This is the left outer wall of a floor-standing oven's cabinet, and the door hangs on it. Datum: its lower front corner on the outer face.

1. It stands on a flat base pan and carries a console 850 mm higher. The console's three M5 screws come down 15 mm in from the outer face, at 55, 385 and 715 mm back.
2. A removable back cover lies against its rear at 740.8 mm. Four M4 screws enter 15 mm in, at heights 50, 300, 550 and 800.
3. A front panel joins it from behind its front edge and reaches to 10 mm from the outer face.
4. Two hinges are held by M6 screws, 18 mm back, at heights 62, 88, 114, 726, 752 and 778. They thread into an 8 mm steel post behind the wall, which is welded to the wall and to its top and bottom edges. The upper hinge pulls with 300 N.
5. No other screw may show on the outer face.
6. Indoors, wiped with damp cloths. 300 a year.

A large, smooth panel with hidden fixings points to folded sheet: 1.2 mm DC01, laser cut, folded and powder coated.

All four edges turn inward by 25 mm. These flanges stiffen the panel and give base, console, front panel and back cover a flat land to meet. The 15 mm screw line falls well inside them.

Sheet of 1.2 mm holds fewer than two turns of an M4 or M5 thread. The rear flange therefore has four 5.4 mm holes and the top flange three of 6.4 mm, for pressed-in nuts. The cover can then come off again and again.

The six hinge holes are plain, 6.6 mm. The hinge's pull goes through the screws into the post, so the sheet needs no thread there. The post's welds then spread the pull over the wall's height and into its flanges. The top and bottom flanges close the corners up to a 0.2 mm gap, which is easy to weld and dress.

The part in build123d (millimetres):

```python
"""Left side. The origin is the middle of the outer face, 370.4 behind and 425 above the brief's datum; x points back, y up and z inward."""

from build123d import *

RIGHT = (1, 0, 0)
LEFT = (-1, 0, 0)
BACK = (0, 1, 0)
UP = (0, 0, 1)
BOTH = (-1, 1)
UNDER = (Align.CENTER, Align.CENTER, Align.MAX)
CUT = Mode.SUBTRACT


def facing(way, x, y, z, along=None):
    """A place at x, y, z whose own z points that way."""
    return Plane((x, y, z), x_dir=along or (BACK if way[0] else RIGHT), z_dir=way).location


def row(pitch, count):
    """So many places at this pitch, evenly about 0."""
    return [pitch * (k - (count - 1) / 2) for k in range(count)]


WIDTH = 860
DEPTH = 742
PLINTH_Z = 100
SEAM_Z = 950
SKIN, LIP, CORNER_GAP = 1.2, 25, 0.2
SIDE_X, SIDE_DEPTH = WIDTH / 2, DEPTH - SKIN
CABINET_H, CABINET_Z = SEAM_Z - PLINTH_Z, (SEAM_Z + PLINTH_Z) / 2
LIP_SCREW_X = SIDE_X - 15
COVER_SCREW_PITCH = 250
CLEAR = {3: 3.4, 4: 4.5, 5: 5.5, 6: 6.6, 8: 9}
CLINCH_HOLE = {4: 5.4, 5: 6.4}
MID_Z = 520
DOOR_BACK = -15
HINGE_T = 8
HINGES_APART = 664
HINGE_SCREW_OFF = 25.5
HINGE_SCREW_PITCH = 26
HINGE_X, HINGE_Y = -SIDE_X - HINGE_T, DOOR_BACK / 2
DECK_T = 1.5
DECK_SCREW_Y = 385
DECK_SCREW_PITCH = 330
DECK_Z = SEAM_Z + SKIN + DECK_T
SIDES_AT = [facing((-s, 0, 0), s * SIDE_X, SIDE_DEPTH / 2, CABINET_Z) for s in BOTH]
COVER_SCREWS = [facing(BACK, s * LIP_SCREW_X, DEPTH, CABINET_Z + z) for s in BOTH for z in row(COVER_SCREW_PITCH, 4)]
HINGES = [Pos(HINGE_X, HINGE_Y, MID_Z + s * HINGES_APART / 2) for s in BOTH]
LEAF_HOLES = {s: [facing(LEFT, 0, s * HINGE_SCREW_OFF, z) for z in row(HINGE_SCREW_PITCH, 3)] for s in BOTH}
DOOR_LEAF_SCREWS, FIXED_LEAF_SCREWS = ([at * hole for at in HINGES for hole in LEAF_HOLES[s]] for s in BOTH)
DECK_SCREWS = [Pos(s * LIP_SCREW_X, DECK_SCREW_Y + y, DECK_Z) for s in BOTH for y in row(DECK_SCREW_PITCH, 3)]


def block(xs, ys, zs, mode=Mode.ADD):
    """A box between two values of x, of y and of z."""
    with Locations((sum(xs) / 2, sum(ys) / 2, sum(zs) / 2)):
        Box(*(abs(b - a) for a, b in (xs, ys, zs)), mode=mode)


def rod(d, z0, z1, mode=Mode.ADD, at=((0, 0),)):
    """Cylinders along z."""
    with Locations(*((x, y, (z0 + z1) / 2) for x, y in at)):
        Cylinder(d / 2, abs(z1 - z0), mode=mode)


def holes(screws, d, depth, piece_at=Location()):
    """A hole under the head of each screw, in the piece that stands at piece_at."""
    with Locations(*(piece_at.inverse() * at for at in screws)):
        Cylinder(d / 2, depth, align=UNDER, mode=CUT)


def spots(piece_at, *places):
    """Where these places fall on the flat of the piece that stands at piece_at."""
    return [tuple((piece_at.inverse() * at).position)[:2] for at in places]


def folded(points, t, plane, radius=None):
    """The section of a folded sheet: the metal lies left of the line through the points; the inside radius is t unless given."""
    radius, near = radius or t, [Vector(p) for p in points]
    lefts = [Vector(a.Y - b.Y, b.X - a.X).normalized() for a, b in zip(near, near[1:])]
    corners = list(zip([lefts[0], *lefts], [*lefts, lefts[-1]]))
    far = [p + (a + b) * (t / (1 + a.dot(b))) for p, (a, b) in zip(near, corners)]
    with BuildSketch(plane) as sketch:
        Polygon(*near, *far[::-1], align=None)
        for p, q, (a, b) in list(zip(near, far, corners))[1:-1]:
            inside, outside = (q, p) if a.cross(b).Z > 0 else (p, q)
            fillet(sketch.vertices().sort_by_distance(inside)[0], radius)
            fillet(sketch.vertices().sort_by_distance(outside)[0], radius + t)
    return sketch.sketch


def edge_plane(x, y, out):
    """The plane across a sheet's edge at x, y: its x points outward, its y up."""
    return Plane((x, y, 0), x_dir=out, z_dir=Vector(out).cross(Vector(UP)))


def flange(x, y, out, length, height, t):
    """Folds up a flange from the flat's edge at x, y; its outer face lies 2 t further out."""
    extrude(folded([(-t, 0), (2 * t, 0), (2 * t, height)], t, edge_plane(x, y, out)), length / 2, both=True)


def pan(length, width, t, ends, sides):
    """A sheet on z = 0 with flanges at -x and +x (ends) and at -y and +y (sides), 0 for none. The sides close the corners, but for a bend relief"""
    def span(size, flanges, less):
        return [s * (size / 2 - less * bool(height)) for s, height in zip(BOTH, flanges)]

    xs, ys = span(length, ends, 2 * t), span(width, sides, 2 * t)
    block(xs, ys, (0, t))
    for s, x, y, end, side in zip(BOTH, xs, ys, ends, sides):
        if end:
            flange(x, sum(ys) / 2, (s, 0, 0), ys[1] - ys[0], end, t)
            block((x + s * t, x + 2 * s * t), span(width, sides, t + CORNER_GAP), (2 * t, end))
        if side:
            flange(sum(xs) / 2, y, (0, s, 0), xs[1] - xs[0], side, t)
            block((-length / 2, length / 2), (y + s * t, y + 2 * s * t), (2 * t, side))


at = SIDES_AT[0]
screws = FIXED_LEAF_SCREWS
size = 6

with BuildPart() as part:
    pan(SIDE_DEPTH, CABINET_H, SKIN, (LIP, LIP), (LIP, LIP))
    rod(CLEAR[size], 0, SKIN, CUT, spots(at, *screws))
    holes(COVER_SCREWS, CLINCH_HOLE[4], 2 * SKIN, at)
    holes(DECK_SCREWS, CLINCH_HOLE[5], DECK_T + 2 * SKIN, at)

result = part.part
```
